In a small milling machine, chips fall past the stand's two front legs into a bin. This part keeps them from settling on a leg and the rail beside it. Datum: the centre of the leg's top face.
- The leg is a 60 x 60 mm steel tube with an open, square-cut top. A 60 mm rail runs from it toward the machine's middle, its top flush with the leg's.
- A lengthwise tube, also flush on top, joins that rail's rear face. Its near side is 110.5 mm inward.
- On the outer side, chips fall no further out than 13 mm from the datum. On the inner side they fall as far in as 130.5 mm, where the machine's bed begins.
- An upright sheet, 1.5 mm thick, stands against the leg's rear face. Its top edge is 3 mm below the datum, and chips must not get behind it.
- The only load is falling chips, damp with ethanol.
- 600 a year.

Chips stay on anything flat, so the top needs slopes. I fold one strip of 2 mm steel to a right angle, which gives two flanks at 45 degrees. It is laser-cut, bent once and welded on, with no screws for chips to catch on.

The length is 142 mm. The outer end lies just inside the line where the chips stop, and the inner end 1 mm short of the bed. A ridge of 119 mm would stay 4 mm clear of the lengthwise tube, but it would stop 106.5 mm from the datum. Chips fall as far in as 130.5 mm, so 24 mm of flat rail would still catch them.

Over the last 23 mm at the inner end, the lower edges of both flanks are cut back by 4 mm. The rear flank then passes 2.2 mm above the lengthwise tube, which leaves room for that tube's weld. Chips that slide off there land on the tube, whose outer 20 mm lie open to falling chips anyway; this ridge doesn't cover them. The front flank is cut only so that the same ridge, turned round, fits the other leg. That leaves 0.8 mm of the rail's front edge open, where the tube is rounded and too steep to hold chips.

Across, the ridge is 64 mm wide, so it overhangs the 60 mm leg by 2 mm on each side. At the rear this covers the edge of the upright sheet, and chips slide past it. The inner faces of the flanks rest on the two cut edges of the leg's top, so the ridge centres itself for welding. The outer 17.5 mm of the tube stay open; chips can fall only on the first 0.5 mm of that.

The part in FreeCAD (millimetres):

```python
"""Leg ridge. A roof over the front leg and its cross rail, so that no chips lie there.

The origin is midway along the ridge, 58.5 mm inward of the centre of the leg's top face and 0.8 mm above it.
The inner end points toward -X; for the other leg the ridge is turned round.
"""

import math
import FreeCAD as App
import Part
from FreeCAD import Vector


def sin(degrees):
    return math.sin(math.radians(degrees))


SHEET = 2
PANEL = 345  # half the width of the panels in the machine's front; RIDGE_X, too, counts from the machine's middle
RIDGE_X, RIDGE_HALF = (201, PANEL - 2), 32
RIDGE_CUT = (23, 4)  # at the inner end the flanks' lower edges are cut back, to clear the lengthwise tube: length, and depth along the flank


def sheet_section(x, rise, t):
    """The section of a bent sheet, square to X, with its lower edges raised by rise. The bend has an inner radius of t."""
    centre = RIDGE_HALF - 2 * t / sin(45)

    def side(radius, inset):
        """The foot and the end of the bend on the +Y side, and the top of the bend."""
        foot = Vector(x, RIDGE_HALF - rise - inset, rise - inset)
        bend = Vector(x, radius * sin(45), centre + radius * sin(45))
        return foot, bend, Vector(x, 0, centre + radius)

    def opposite(p):
        return Vector(p.x, -p.y, p.z)

    foot, bend, top = side(2 * t, 0)
    inner_foot, inner_bend, inner_top = side(t, t * sin(45))
    edges = [
        Part.LineSegment(opposite(foot), opposite(bend)),
        Part.Arc(opposite(bend), top, bend),
        Part.LineSegment(bend, foot),
        Part.LineSegment(foot, inner_foot),
        Part.LineSegment(inner_foot, inner_bend),
        Part.Arc(inner_bend, inner_top, opposite(inner_bend)),
        Part.LineSegment(opposite(inner_bend), opposite(inner_foot)),
        Part.LineSegment(opposite(inner_foot), opposite(foot)),
    ]
    return Part.Face(Part.Wire([e.toShape() for e in edges]))


def folded(span, rise, t=SHEET):
    return sheet_section(span[0], rise, t).extrude(Vector(span[1] - span[0], 0, 0))


outer_end = (RIDGE_X[1] - RIDGE_X[0]) / 2
inner_end = -outer_end
rise = RIDGE_CUT[1] * sin(45)
ridge = folded((inner_end + RIDGE_CUT[0], outer_end), 0)
ridge = ridge.fuse(folded((inner_end, inner_end + RIDGE_CUT[0]), rise)).removeSplitter()

result = ridge
Part.show(result)
```
